Design the insert that anchors a moulded nylon propeller blade to its folding pivot. The datum is the pivot axis, with x along the blade.

- Pull along the blade at full speed: 4.8 kN.
- A bush of 11.04 mm outside diameter is pressed through the insert at the pivot and takes the pull to the screw.
- The nylon root around it has a 14 mm radius at the pivot and narrows to a 5 mm radius at x = 110. It is 14 mm thick near the pivot and thins to about 7 mm at x = 112.
- Keep at least 2.5 mm of nylon round the edge and 1 mm over each face.
- In the mould, two opposed pins steady the insert at x = 80.
- The nylon, PA6-GF30, must not slide along it.
- 960 a year, outdoors.

A flat plate is enough, because the pull lies in its plane. I use 5 mm 7075-T6, laser cut, then tumbled and anodised.

The outline follows the nylon root 3 mm inside its edge: an 11 mm radius round the eye, tapering to 2 mm at x = 110. It therefore ends at x = 112, well past the steady pins, and with keys out to x = 68 it leads the pull gradually into the blade. There the nylon still covers each face by about 1 mm.

The eye is 11 mm, a press fit for the bush, which it grips by 0.04 mm. A laser can't hold that, so the eye is cut at 10 mm, then drilled and reamed before anodising, to measure 11 H7 after it. Beside it, two strips of 5.5 × 5 mm remain: 4,800 N / 55 mm² = 87 MPa on average, low for this alloy. The press fit and the eye's edge add to it, so it needs a fatigue test.

Seven 4 mm holes, 9 mm apart from x = 14 to x = 68, fill with nylon and key the two together. Each plug shears at both faces, so alone they see 4,800 N / (14 × 12.6 mm²) = 27 MPa on average, where I allow wet PA6-GF30 about 30 MPa for lasting load. Three such holes would be too few: their plugs would see 64 MPa. The nylon behind the eye takes a share, but I can't say how much. The outermost plug sees more than the average, because the nylon stretches more than the plate, so a soaked blade must also hold in a lasting pull test. Beside the outermost hole, 3.4 mm of plate remains on each side.

CAD program (OpenSCAD, mm):

```openscad
// Blade tang.

$fn = 96;

BLADE_ROOT_R = 14;
BLADE_TAIL_R = 5;
BLADE_SPINE = 110;
TANG_T = 5;
TANG_COVER = 3;
TANG_EYE = 11;
TANG_KEYS = [14, 23, 32, 41, 50, 59, 68];
TANG_KEY = 4;  // the nylon that fills these holes takes the pull in shear

module holes(points, d) {
    for (p = points)
        translate(p) circle(d = d);
}

module blade_root_plan(inset = 0) {
    hull() {
        circle(r = BLADE_ROOT_R - inset);
        translate([BLADE_SPINE, 0]) circle(r = BLADE_TAIL_R - inset);
    }
}

module blade_tang() {
    linear_extrude(height = TANG_T, center = true)
        difference() {
            blade_root_plan(TANG_COVER);
            holes([[0, 0]], TANG_EYE);
            holes([for (x = TANG_KEYS) [x, 0]], TANG_KEY);
        }
}

blade_tang();
```
